A bundle of robot cables rises beside the turret and then bows freely over the next joint. A pipe clamp must hold the bundle just before the bow.

- Support: the front face of a solid bar of aluminium 6061, 70 mm high and 162 mm long, welded and painted with its other parts.
- Clamp centre: 100 mm above the bar's top edge and 47 mm from the bar's inner end, with the cables running upright.
- The clamp's base is 71 × 30 mm, its long side level, with two M6 screws 52 mm apart that reach 10 mm beyond the base.
- The bundle's axis lies 29 mm above the clamp's base, and should lie about 40 mm in front of the bar.
- The cables pull with up to 100 N in any direction as the arm moves.
- Make 100 a year.

All that is missing is a short post between bar and clamp, so a flat plate does. It is 71 mm wide, like the clamp, and 170 mm high, laser cut and tapped. It is of 6061, so that it welds to the bar.

Thickness comes from the screws: 10 mm gives the M6 threads their full 10 mm and puts the cables 39 mm in front of the bar.

The plate laps the bar by 55 mm, which leaves three sides for the weld, and ends level with the clamp's upper edge. A pull of 100 N square to the plate acts 100 mm above the bar and bends it with 10 N m. On a section of 71 × 10 that is 10,000 / 1,183 = 8.5 MPa, low even for 6061 softened by welding.

The corners are rounded to 4 mm for the sake of hands and paint, and the cut edges are deburred before painting. The cables stay clear of both, as the clamp holds them 8 mm in front of the plate.

The model, in CadQuery:

```python
"""Clamp plate. Its back lies on z = 0 and y points up, from the middle of the bar's height; the bar's top edge is at y = 35."""

import cadquery as cq

HARNESS_CLAMP = dict(length=71, pitch=52)
CLAMP_WIDTH = 30

CLAMP_PLATE_T = 10
TURRET_CLAMP = (0, 135)

bottom = -20
top = TURRET_CLAMP[1] + CLAMP_WIDTH / 2

plate = (
    cq.Workplane("XY", origin=(0, (bottom + top) / 2, 0))
    .rect(HARNESS_CLAMP["length"], top - bottom)
    .extrude(CLAMP_PLATE_T)
    .edges("|Z")
    .fillet(4)
)

clamp_screws = (
    cq.Workplane("XY", origin=(*TURRET_CLAMP, 0))
    .rarray(HARNESS_CLAMP["pitch"], 1, 2, 1)
    .circle(6 / 2)
    .extrude(CLAMP_PLATE_T)
)

result = plate.cut(clamp_screws)
```
